We need the body of a mecanum wheel: it carries two toothed ring plates, which hold the rollers, and is bolted to a hub. Datum: the wheel's axis and its middle plane.

The hub's 58 mm flange seats 3 mm inboard of the middle plane. Its spigot is 28.45 mm in diameter and runs from there to 1.5 mm outboard. The hub has six 5.5 mm holes on a 47.5 mm circle.

The ring plates' inner faces lie 23.5 mm to each side of the middle plane. They are 87 mm inside and have three 4.5 mm holes each, at radius 50.5 mm, 120° apart and in line across the wheel. The rollers reach in to radius 57.2 mm.

Loads are 155 N on the tread, 98 N sideways and 7.5 N m. Wet and gritty; 400 a year.

Both plates must be square to the hub and in line with each other, so one turned piece carries all the seats. I choose 6061-T6 for its weight and because it stands water.

The outside is 110 mm, which leaves 2.2 mm to the rollers. The width is 47 mm, from plate to plate. A full disc would be needlessly heavy, so I dish it from both sides down to a 6 mm web. The dishes open from 66 to 87 mm, which also gives a socket room at the hub's bolts.

A groove 21 mm wide, down to 80 mm in diameter, takes off another 94 cm³, or 0.25 kg a wheel. The wall between groove and dish is still 2.8 mm at its thinnest.

That leaves two rims 13 mm thick. Three M4 threads run straight through both, so one drilling position serves both plates. The 28.5 mm bore fits the hub's spigot with 0.05 mm of play.

The part in CadQuery (millimetres):

```python
"""Wheel core."""

import cadquery as cq

EDGE = 0.4  # lead-in on turned ends and bores
M4 = (4, 0.7)
CLEAR = {3: 3.4, 4: 4.5, 5: 5.5, 6: 6.6, 8: 9}
WHEEL_CORE_D, WHEEL_CORE_W, DISH_D, DISH_FLOOR_D, WEB_T, CENTRE_BORE = 110, 47, 87, 66, 6, 28.5
WAIST_D, WAIST_W = 80, 21
PLATE_SCREW_R = 50.5
HUB_BOLT_R = 23.75

# (diameter, z) of the upper half of the section, from the waist over the rim and down the dish to the bore
UPPER = [
    (WAIST_D, WAIST_W / 2),
    (WHEEL_CORE_D, WAIST_W / 2),
    (WHEEL_CORE_D, WHEEL_CORE_W / 2 - EDGE),
    (WHEEL_CORE_D - 2 * EDGE, WHEEL_CORE_W / 2),
    (DISH_D, WHEEL_CORE_W / 2),
    (DISH_FLOOR_D, WEB_T / 2),
    (CENTRE_BORE + 2 * EDGE, WEB_T / 2),
    (CENTRE_BORE, WEB_T / 2 - EDGE),
]
LOWER = [(d, -z) for d, z in UPPER[::-1]]

result = (
    cq.Workplane("XZ")
    .polyline([(d / 2, z) for d, z in UPPER + LOWER])
    .close()
    .revolve(360, (0, 0, 0), (0, 1, 0))
    # hub bolts
    .faces(">Z")
    .workplane(origin=(0, 0, WHEEL_CORE_W / 2))
    .polarArray(HUB_BOLT_R, 0, 360, 6)
    .hole(CLEAR[5])
    # plate screws
    .faces(">Z")
    .workplane(origin=(0, 0, WHEEL_CORE_W / 2))
    .polarArray(PLATE_SCREW_R, 0, 360, 3)
    .hole(M4[0])
)
```
